- Job: carries one bearing of the cross shaft that tilts a pallet inverter's cradle. The bearing stands beside a shaft coupling, so it must not sink or twist noticeably.
- It spans two cross-beams of the floor frame. Their facing sides are 980 mm apart, and they are 200 mm wide and 100 mm high, standing on the floor.
- A bearing pad of 260 x 90 mm, long side along the span, sits with its middle 465 mm from the front beam. Its underside is level with the beams' tops.
- Load at the pad: up to 4 kN, upward, downward or along the span, reversing with each tilt.
- Below is a concrete floor that may be uneven; above the beams' tops the space belongs to the bearing.
- Dry, dusty hall. 24 needed a year.

The span and the top level are given; the section is the choice. I take S355 hollow section, 120 x 60 x 4 mm, sawn square to 980 mm and welded between the beams.

Laid flat, it offers about 104 mm of level top between its corner radii, so the 90 mm pad sits fully on it with room for welds. The height of 60 mm leaves 40 mm above the floor, clear of uneven concrete.

With 4 kN near mid-span and the ends taken as hinged, the moment is 4 x 0.98 / 4 = 0.98 kN m. The section modulus is about 27 cm³, so the stress is 36 MPa. The sag is then under 0.5 mm, and the welded ends reduce it further. A closed section also resists twist if the bearing's force sits off its middle. No holes are needed.

The part in OpenSCAD (millimetres):

```openscad
// Base stringer.

$fn = 96;

BASE_TIE = [200, 100, 4];
BASE_TIE_DY = 1180;
STRINGER = [120, 60, 4];
length = BASE_TIE_DY - BASE_TIE[0];

width = STRINGER[0];
height = STRINGER[1];
wall = STRINGER[2];

module rectangle_rounded(width, height, radius) {
    offset(r = radius)
        square([width - 2 * radius, height - 2 * radius], center = true);
}

rotate([90, 0, 90])
    linear_extrude(height = length, center = true)
        difference() {
            rectangle_rounded(width, height, 2 * wall);
            rectangle_rounded(width - 2 * wall, height - 2 * wall, wall);
        }
```
